Wanted: the side wall of a drone's motor pod, for the two arms that carry no lamp. It keeps fingers and grass off the motor and holds two cover plates apart.
- The plates are parallel, 45 mm apart, and reach 49.5 mm from the motor's axis and 52 mm at the nose.
- From that axis, with the arm toward −x, thread-forming 2.9 mm screws enter from both plates at (44, ±17) and (−25, ±36), 7.5 mm deep.
- The motor's bell is 75 mm across and turns inside.
- Arm clamps fill the rear from x = −50.5 backward.
- The motor runs hot in hover and must breathe through the wall.
- Drizzle may enter; the motor is varnished.
- 60 a year, and the shape may change with the motor.

At 60 a year, with a shape that may change, a mould would not pay. The shell is sintered from PA12, which also takes thread-forming screws directly.

The wall is 2 mm thick at a radius of 48.5 mm, 1 mm inside the plates' edge. Four posts of 7.5 mm run the full 45 mm between the plates. They have 2.3 mm holes, 11 mm deep, at both ends. The rear posts come closest to the bell and still leave 2.6 mm. Short ribs tie the front posts to the nose wall; without them these posts would stand loose, 0.6 mm clear of the nearest wall.

Air passes through three groups of three slots, one at the nose and one 72° to each side. Each slot is 5 mm wide, too narrow for a finger, and 24 mm high, which leaves solid bands above and below. The rear is open, so the shell ends just ahead of the clamps.

The part in CadQuery (millimetres):

```python
"""Side shell."""

import math
import cadquery as cq

PILOT = {2.9: 2.3, 3.5: 2.8}  # holes for thread-forming screws in nylon
POD_GAP = 45
POD_IN = POD_GAP / 2
POD_R = 48.5
POD_NOSE = 51
POD_WALL = 2
POD_NECK = (-96, 26)
POD_BOSSES = [(x, s * y) for x, y in ((44, 17), (-25, 36)) for s in (-1, 1)]
VENT = (5, 24, 10.5)  # width, height, spacing
VENT_ANGLE = 72
CLAMP_X = (-54, -90)
CLAMP = (7, 50)


def sin(degrees):
    return math.sin(math.radians(degrees))


def cos(degrees):
    return math.cos(math.radians(degrees))


def belted(circles):
    """The outline that runs anticlockwise round circles (x, y, r) on their tangents."""
    normals = []
    for (x0, y0, r0), (x1, y1, r1) in zip(circles, circles[1:] + circles[:1]):
        normals.append(math.degrees(math.atan2(y1 - y0, x1 - x0) - math.acos((r0 - r1) / math.hypot(x1 - x0, y1 - y0))))
    outline = cq.Workplane("XY")
    for i, ((x, y, r), start, end) in enumerate(zip(circles, normals[-1:] + normals[:-1], normals)):
        sweep = (end - start) % 360
        a, b, c = [(x + r * cos(start + sweep * f), y + r * sin(start + sweep * f)) for f in (0, 0.5, 1)]
        outline = outline.lineTo(*a) if i else outline.moveTo(*a)
        outline = outline.threePointArc(b, c)
    return outline.close()


def pod_outline(grow):
    half = [(POD_NOSE - 5, 17, 5 + grow), (0, 0, POD_R + grow), (-52, 21, 4 + grow)]
    return belted(half + [(x, -y, r) for x, y, r in half[::-1]])


vent_angles = (-VENT_ANGLE, 0, VENT_ANGLE)

shell = pod_outline(0).extrude(POD_IN, both=True)
shell = shell.cut(pod_outline(-POD_WALL).extrude(POD_IN, both=True))

neck_end = CLAMP_X[0] + CLAMP[0] / 2 + 0.2
shell = shell.cut(
    cq.Workplane("XY", origin=(POD_NECK[0], 0, 0))
    .box(neck_end - POD_NECK[0], 2 * POD_R, POD_GAP, centered=(False, True, True))
)

vents = (
    cq.Workplane("YZ")
    .workplane(offset=POD_R - 8)
    .rarray(VENT[2], 1, 3, 1)
    .slot2D(VENT[1], VENT[0], 90)
    .extrude(16)
)
for angle in vent_angles:
    shell = shell.cut(vents.rotate((0, 0, 0), (0, 0, 1), angle))

posts = cq.Workplane("XY").pushPoints(POD_BOSSES).circle(7.5 / 2).extrude(POD_IN, both=True)
shell = shell.union(posts)

rib_x = (POD_BOSSES[0][0], POD_NOSE - 1)
rib_y = (14.5, 19)
ribs = (
    cq.Workplane("XY")
    .pushPoints([(sum(rib_x) / 2, s * sum(rib_y) / 2) for s in (-1, 1)])
    .rect(rib_x[1] - rib_x[0], rib_y[1] - rib_y[0])
    .extrude(POD_IN, both=True)
)
shell = shell.union(ribs)

holes = (
    cq.Workplane("XY")
    .workplane(offset=POD_IN)
    .pushPoints(POD_BOSSES)
    .circle(PILOT[2.9] / 2)
    .extrude(-11)
)
shell = shell.cut(holes).cut(holes.mirror("XY"))

result = shell
```
